Inside the oil pan of a 14.6 litre engine, a pipe has to lead oil from the strainer to the pump. The pump is bought and delivers 150 l/min.

Measure from the centre of the pump's port face. The port is horizontal, threaded M32 × 1.5 and 20 deep. The strainer has an upright socket of 32 bore that takes 20 of pipe and is welded on. The socket's mouth is 249 along the port's axis and 110 below it, and the pan's floor is 178 below the axis.

The pipe alone carries the strainer, 0.45 kg, on a shaking engine. Any air leak starves the bearings. Oil from -20 to about 110 °C. Quantity: 150 a year.

The port sets the outside at 32. A 3 mm wall keeps about 2 mm under the M32 × 1.5 thread, which must hold the strainer against shaking. That leaves a 26 bore, in which 150 l/min runs at 0.0025 / 0.00053 = 4.7 m/s. This is fast for suction, so I keep the way short, about 370 mm, with a single bend. Cold starts have to prove it.

The tube is S235, which bends and welds easily. It is bent over a mandrel to a radius of 64, twice its diameter, to keep the bore round. One end is threaded for the full 20 of the port. The other runs 66 straight down and enters the strainer's socket by 20, where it is welded.

Left bare, the threaded end neither seals nor locks. A parallel thread lets air in along its flanks, and a pipe screwed home points its strainer down only by chance. So the thread gets a high-strength anaerobic sealant, rated for M32 and 150 °C, on clean, dry metal, with the first turn left bare to keep it out of the oil. This is done with the pump on the bench: screw the pipe home, turn it back by less than one turn until the strainer points straight down, and let the sealant cure before the pump goes in. That costs at most 1.5 of the 20 mm of thread.

The part in build123d (millimetres):

```python
"""Suction pipe. Z is up. The centre of the pump's port face lies at (-499, 0, -212), and the pipe leaves it along +X."""

from build123d import *

O = (0, 0)
SUMP_Z = -397
SUCTION_X = -250
SUCTION_Z = -212
SUCTION_D = 32
SUCTION_PORT_X = (-499, -519)  # the thread M32 x 1.5 is sealed and locked here with anaerobic sealant, the strainer pointing down


def disc(d, centre=O):
    return Face(Wire.make_circle(d / 2, Plane((*centre, 0))))


def annulus(outside, inside, centre=O):
    return Face(disc(outside, centre).outer_wire(), [disc(inside, centre).outer_wire()])


SUCTION_PIPE = dict(path=[(SUCTION_PORT_X[1], 0, SUCTION_Z), (SUCTION_X, 0, SUCTION_Z), (SUCTION_X, 0, SUMP_Z + 55)], d=SUCTION_D, wall=3, bend=64)
sizes = SUCTION_PIPE

with BuildPart() as p:
    with BuildLine(mode=Mode.PRIVATE) as route:
        FilletPolyline(*sizes["path"], radius=sizes["bend"])
    for leg in route.edges():
        section = Plane(leg @ 0, z_dir=leg % 0) * annulus(sizes["d"], sizes["d"] - 2 * sizes["wall"])
        if leg.geom_type == GeomType.LINE:
            extrude(section, leg.length, dir=leg % 0)
        else:
            sweep(section, leg)

result = p.part
```
